- One of four posts that guide a robot's lifting deck and take its side loads; ball screws do the lifting.
- Heights are from the top of the lift's base, which is 6 mm thick.
- Linear ball bush: bore 20 mm, steel shell 32 mm outside, standing from 0 to 42.
- Deck carrier: its underside is at 79 when lowered and rises 60. An M8 screw comes down through it.
- Lower end: a stop collar is held on by an M8 screw. Its top face must meet the base's underside after exactly 60 mm of lift.
- The post also provides the lower stop, and one post may have to take all 6.1 kN there.
- Side load at the carrier: 260 N per post when braking.
- 4,000 a year; some dust.

Balls run straight on the post, so it is 100Cr6, turned, with the running length induction hardened and ground to 19.99 mm.

The upper stop fixes the lower end: 60 of lift plus 6 of base puts it at −66, and with the carrier at 79 the post is 145 long.

Above the bush the post steps out to 32 mm. This shoulder is the lower stop and lands on the bush's steel shell. Even if only the outer 2 mm of the shell bears, 6.1 kN on one post gives about 32 MPa. The broad top also gives the carrier a flat seat. A grinding wheel can't finish the 20 mm section right into a sharp corner under the shoulder, so a relief groove is turned there first, 2.5 mm wide and 0.3 mm deep. With the deck down, the groove lies in the top end of the bush, beyond the balls. Its lower side slopes 1 in 4, so that it doesn't catch the bush's seal.

Raised, the carrier is 97 mm above the bush. Taken as a free cantilever, 260 N bends the 20 mm section to 260 × 97 / 785 = 32 MPa. In the relief groove, 19.4 mm thick and nearer the carrier, it is 260 × 38 / 716 = 14 MPa. Both ends are tapped M8, 19 deep, and a 1 mm chamfer at the foot leads it past the balls.

The part in build123d (millimetres):

```python
"""Guide post. Heights here count from the ground under the robot; the top of the lift's base is at 156."""

from functools import cache
from build123d import *

DECK_TOP = 255
DECK_T = 5
STROKE = 60
BASE_Z = 150
BASE_T = 6
BASE_TOP = BASE_Z + BASE_T
POST_D = 20
POST_Z = BASE_Z - STROKE
GUIDE = (32, 42)
CARRIER_T = 15
CARRIER_Z = DECK_TOP - DECK_T - CARRIER_T


def level(z):
    return Plane.XY.offset(z)


def outline(points, plane=Plane.XY):
    """A closed sketch; a point's third number rounds that corner."""
    with BuildSketch(plane) as sketch:
        Polygon(*[p[:2] for p in points], align=None)
        for x, y, r in (p for p in points if len(p) > 2):
            fillet(sketch.vertices().sort_by_distance((x, y, 0))[0], r)
    return sketch.sketch


def turned(profile):
    """The half section (radius, height) of a round piece."""
    return outline(profile, Plane.XZ)


def drill(plane, points, d, depth):
    with Locations(plane), Locations(*points):
        Hole(d / 2, depth)


def chamfered(points, *corners, size=0.5):
    """A half section with these corners, given by their place in the list, broken at 45 degrees."""
    result = []
    for k, p in enumerate(points):
        near = (points[k - 1], points[(k + 1) % len(points)])
        result += [tuple(Vector(p) + (Vector(q) - Vector(p)).normalized() * size)[:2] for q in near] if k in corners else [p]
    return [(round(r, 4), round(z, 4)) for r, z in result]


POST_SHOULDER, POST_TAP, POST_FIT = BASE_TOP + GUIDE[1], 19, 0.01
POST_RELIEF = (0.3, 1.3)  # for the grinding wheel: depth and width of its floor; with its slope of 1 in 4 it is 2.5 wide


def post_section(stock=0):
    r, (depth, floor) = (POST_D - POST_FIT) / 2 + stock, POST_RELIEF
    neck = r - stock - depth
    relief = [(r, POST_SHOULDER - floor - 4 * (r - neck)), (neck, POST_SHOULDER - floor), (neck, POST_SHOULDER)]
    section = [(0, POST_Z), (r, POST_Z), *relief, (GUIDE[0] / 2, POST_SHOULDER), (GUIDE[0] / 2, CARRIER_Z), (0, CARRIER_Z)]
    return chamfered(chamfered(section, 6), 1, size=1 + stock)


@cache
def make_guide_post():
    """Its shoulder, on the bush's steel shell, is the lower hard stop. Its flat top is bolted to the carrier last, where its bush holds it."""
    with BuildPart() as post:
        revolve(turned(post_section()), Axis.Z)
        for z in (POST_Z, CARRIER_Z):
            drill(level(z), [(0, 0)], 8, POST_TAP)
    return post.part


result = make_guide_post()
```
